- Torque leaves a robot's telescopic shaft here: the hub passes it from a block of two parallel plates to the stem of a universal joint.
- Datum: outer face of the lower plate, on the shaft's axis.
- Plates: stainless, 2 mm thick, outer faces 30 mm apart, with 23.1 mm holes.
- Stem: titanium, 13.46 mm across, entering from below and ending flush with the upper plate. At the datum it flares out with a 3 mm root radius, which must not be touched.
- A 4 mm cross pin, 16 mm long, secures the stem at 15 mm height.
- Torque: 34 Nm peak, reversing.
- The part travels with the payload, so mass matters.
- 60 a year.

The stem's round root is there against fatigue, so the hub must leave it alone. The bore's mouth is therefore rounded at 3.2 mm, slightly more than the root.

The hub is turned from stainless 304 to weld to the plates. Its ends are 23 mm spigots, 2 mm long, with 24 mm shoulders that hold the plates apart. The 13.5 mm bore leaves 0.04 mm for retaining compound. Over about 26.5 mm of length the bond carries 34,000 / (π × 13.5 × 26.5 × 6.75) = 4.5 MPa. The bond must carry the peak, for the cross pin backs it up only to some 15 Nm. Alone at 34 Nm, the pin would press on the hub's 1.25 mm wall with 34,000 / (14.75 × 4 × 1.25) = 461 MPa. Stainless 304 yields at about 205 MPa, so the reversing torque would beat the hole oval, though the pin would still keep the stem from dropping out.

Between the shoulders the body is cut to a 16 mm waist, which saves some 46 g and suits the 16 mm pin. The wall there is only 1.25 mm. If it took all the torque alone it would see 34,000 × 8 / 3,173 = 86 MPa in shear, and more beside the pin hole. That is the part's weakest place.

The model, in CadQuery:

```python
"""Block hub."""

import math

import cadquery as cq

STEM_D = 13.5
STEM_MOUTH_R = 3.2
STEM_PIN_D = 4
CENTRE_TUBE = (20, 1.5)
BLOCK_H = 30
GUIDE_PLATE_T = 2
SLEEVE_WALL = 2
SLEEVE_STEP = 0.5
BLOCK_WAIST_D = 16

STEM_PIN_Z = BLOCK_H / 2


def sleeve_spigot(tube):
    return tube[0] + 2 * (SLEEVE_WALL - SLEEVE_STEP)


_body, _collar = CENTRE_TUBE[0] + 2 * SLEEVE_WALL, GUIDE_PLATE_T + 1.5
spigot_r, body_r = sleeve_spigot(CENTRE_TUBE) / 2, _body / 2
waist_r, stem_r = BLOCK_WAIST_D / 2, STEM_D / 2
mouth_mid = STEM_MOUTH_R * (1 - math.sqrt(0.5))

hub = (
    cq.Workplane("XZ")
    .moveTo(stem_r + STEM_MOUTH_R, 0)
    .lineTo(spigot_r, 0)
    .lineTo(spigot_r, GUIDE_PLATE_T)
    .lineTo(body_r, GUIDE_PLATE_T)
    .lineTo(body_r, _collar)
    .lineTo(waist_r, _collar)
    .lineTo(waist_r, BLOCK_H - _collar)
    .lineTo(body_r, BLOCK_H - _collar)
    .lineTo(body_r, BLOCK_H - GUIDE_PLATE_T)
    .lineTo(spigot_r, BLOCK_H - GUIDE_PLATE_T)
    .lineTo(spigot_r, BLOCK_H)
    .lineTo(stem_r + 0.3, BLOCK_H)
    .lineTo(stem_r, BLOCK_H - 0.3)
    .lineTo(stem_r, STEM_MOUTH_R)
    .threePointArc((stem_r + mouth_mid, mouth_mid), (stem_r + STEM_MOUTH_R, 0))
    .close()
    .revolve(360, (0, 0), (0, 1))
)

stem_pin = (
    cq.Workplane("YZ", origin=(0, 0, STEM_PIN_Z))
    .circle(STEM_PIN_D / 2)
    .extrude(BLOCK_WAIST_D, both=True)
)

result = hub.cut(stem_pin)
```
